Eight cables run side by side along a moving carriage, and a tug on any of them must not reach its plug. They are gripped at three places: twice on the face of a plate and once, before the 3 mm cable joins them, on a plate edge that is only 12 mm wide.

In order, the cables measure 9, 5, 7, 5, 7, 5, 5 and 3 mm. Across the cables there is about 100 mm of room. We'll drill and tap M4 holes wherever your part wants them, at least 8 mm deep. The carriage accelerates at 3 m/s² in normal work and there is oil about.

It has to open for replacing one cable without pulling the others out of their plugs. For 20 machines a year that means 60 gripping places.

To open sideways, the clamp has to be split through the cables' middles. I make both halves the same part, so 60 places need 120 pieces. That is too few to pay for a mould, so I print them in PA12 powder, grooves up.

Each groove is 0.5 mm smaller in diameter than its cable, so that halves which close fully squeeze every jacket, thick or thin. Between cables there is 0.9 mm, which leaves 1.4 mm of wall between grooves.

A half is 12 mm wide, to suit the plate edge, 70.3 mm long and 7 mm high. Under the 9 mm cable 2.75 mm remains. Two M4 screws, 61.3 mm apart and outside the cables, go through both halves. Alone, the outer half is too limp to grip the middle cables: about 150 N, less than 20 N a cable, bows it by 0.5 mm between the screws, and that is the whole squeeze. So I put a steel strip of 12 x 70.3 x 4 mm under the screw heads of each clamp, which bows by only about 0.1 mm under 500 N. The 60 strips are cut from flat bar and drilled 4.5 mm for the two screws. Strip and halves are 18 mm high together, so the screws are 25 mm long and reach 7 mm into the plate. Holding force on oily jackets needs a pull test.

The part in build123d (millimetres):

```python
"""Trunk cable clamp."""

from build123d import *

UP = (0, 0, 1)
FORE = (1, 0, 0)
HANGING = (Align.CENTER, Align.CENTER, Align.MAX)
CUT = Mode.SUBTRACT
CLEARANCE = {3: 3.4, 4: 4.5, 5: 5.5, 6: 6.6, 8: 9}
COUNTERBORE = {3: 6.2, 4: 7.8, 5: 9.5, 6: 11}
SINK = {3: 3.5, 4: 4.5, 5: 5.5, 6: 6.5}
BRAKED_D = 9
POWER_D = 7
ENCODER_D = 5
SENSOR_D = 3
BOX_D = 5
LOOP_LINES = (POWER_D, ENCODER_D, POWER_D, ENCODER_D, SENSOR_D)  # power and encoder of a stepper and of a servo, and a home sensor
TRUNK_LINES = (BRAKED_D, ENCODER_D, *LOOP_LINES[:4], BOX_D, SENSOR_D)  # a servo with a brake, the stepper and the servo from above, a sensor box, another home sensor
LANE_GAP = 0.9
SQUEEZE = 0.5
CABLE_CLAMP_W = 12
CABLE_CLAMP_H = 7
CABLE_CLAMP_END = 4.5


def both(half):
    return (-half, half)


def facing(points, way):
    return [Plane(origin=p, z_dir=way).location for p in points]


def rect(x, y, radius=0, mode=Mode.ADD):
    """A rectangle in the open sketch, from and to in x and y."""
    with Locations((sum(x) / 2, sum(y) / 2)):
        if radius:
            RectangleRounded(x[1] - x[0], y[1] - y[0], radius, mode=mode)
        else:
            Rectangle(x[1] - x[0], y[1] - y[0], mode=mode)


def drill(points, way, d, depth):
    """Holes into the face that looks toward way."""
    with Locations(*facing(points, way)):
        Cylinder(d / 2, depth, align=HANGING, mode=CUT)


def clear(points, way, m, depth, sunk=False):
    drill(points, way, CLEARANCE[m], depth)
    if sunk:
        drill(points, way, COUNTERBORE[m], SINK[m])


def lanes(lines):
    """The middles of cables that lie side by side."""
    width = sum(lines) + LANE_GAP * (len(lines) - 1)
    return [sum(lines[:k]) + LANE_GAP * k + (d - width) / 2 for k, d in enumerate(lines)]


def clamp_screws(lines, middle=0):
    return [middle + s for s in both(lanes(lines)[-1] + lines[-1] / 2 + CABLE_CLAMP_END)]


lines = TRUNK_LINES
height = CABLE_CLAMP_H  # the outer half is stiffened by a 4 mm steel strip under the screws' heads

screws = clamp_screws(lines)
with BuildPart() as part:
    with BuildSketch():
        rect(both(CABLE_CLAMP_W / 2), both(screws[1] + CABLE_CLAMP_END), 2)
    extrude(amount=-height)
    for y, d in zip(lanes(lines), lines):
        drill([(CABLE_CLAMP_W / 2, y, 0)], FORE, d - SQUEEZE, CABLE_CLAMP_W)
    clear([(0, y, 0) for y in screws], UP, 4, height)

result = part.part
```
